In a bedside robot a small servo turns the head through a pair of gears, and this is the one on the head. It sits on a 35 mm spigot above a 52 mm flange with four M4 threads on a 43 mm circle; the head's hub lies on top, 8 mm above the flange. The servo's shaft stands 60 mm from the head's axis, turns through 300 degrees and stalls at 1.5 N m. The head must reach 90 degrees each way and meets its stops at 95. Both gears must stay within 96 mm of the head's axis. It runs dry and must be quiet at night. Five pieces a year.

The ratio comes first. The head moves through 190 degrees between its stops and the servo through 300, so the reduction can't exceed 1.58. I take 1.5. At 60 mm between shafts, module 1 then gives 72 teeth here and 48 on the servo, whose gear reaches 60 + 25 = 85 mm from the head's axis.

At stall the head sees 1.5 x 1.5 x 0.9 = 2.0 N m, or 2.0/0.036 = 56 N on a tooth. With 8 mm of width and a form factor near 0.43, that bends it to about 16 MPa. Acetal carries this, runs without grease and is quieter than metal. The blank is turned and the teeth are hobbed.

The teeth are 0.12 mm thinner than nominal, so that the pair doesn't bind. The 35 mm bore centres the gear and has a lead-in on its lower side. Four 4.5 mm holes let the hub's screws clamp it to the flange.

CAD program (build123d, mm):

```python
"""Neck gear."""

import math
from functools import cache
from build123d import *

Z = Vector(0, 0, 1)
CLEAR = {3: 3.4, 4: 4.5, 5: 5.5}
LEAD_IN = 0.5
SPINDLE_D = 35
SPINDLE_PCD = 43
MODULE = 1
GEAR_TEETH = 72
GEAR_W = 8
BACKLASH = 0.12


def circle(pcd, start=45, count=4):
    return [(pcd / 2 * math.cos(a), pcd / 2 * math.sin(a)) for a in (math.radians(start + k * 360 / count) for k in range(count))]


def turned(*profile):
    """A round body from its half section (radius, z)."""
    with BuildPart() as body:
        with BuildSketch(Plane.XZ):
            Polygon(*profile, align=None)
        revolve(axis=Axis.Z)
    return body.part


def gear_outline(teeth):
    """Involute teeth of 20 degrees, the first on +x."""
    pitch, pressure = MODULE * teeth / 2, math.radians(20)
    base, root, tip = pitch * math.cos(pressure), pitch - 1.25 * MODULE, pitch + MODULE
    involute = lambda a: math.tan(a) - a
    half = lambda r: (math.pi * MODULE / 2 - BACKLASH) / (2 * pitch) + involute(pressure) - involute(math.acos(min(base / r, 1)))
    at = lambda r, a: (r * math.cos(a), r * math.sin(a))
    edges, step = [], 2 * math.pi / teeth
    for k in range(teeth):
        up, down = ([at(r, k * step + s * half(r)) for r in (root, pitch, tip)] for s in (-1, 1))
        edges += [Edge.make_three_point_arc(*up), Edge.make_line(up[2], down[2]), Edge.make_three_point_arc(*down[::-1]), Edge.make_line(down[0], at(root, (k + 1) * step - half(root)))]
    return Face(Wire(edges))


def spur_gear(teeth, bore, holes, screw):
    with BuildPart() as gear:
        extrude(gear_outline(teeth), amount=GEAR_W, dir=Z)
        add(turned((0, 0), (bore / 2 + LEAD_IN, 0), (bore / 2, LEAD_IN), (bore / 2, GEAR_W), (0, GEAR_W)), mode=Mode.SUBTRACT)
        with Locations(holes):
            Hole(CLEAR[screw] / 2)
    return gear.part


@cache
def make_neck_gear():
    return spur_gear(GEAR_TEETH, SPINDLE_D, circle(SPINDLE_PCD), 4)


result = make_neck_gear()
```
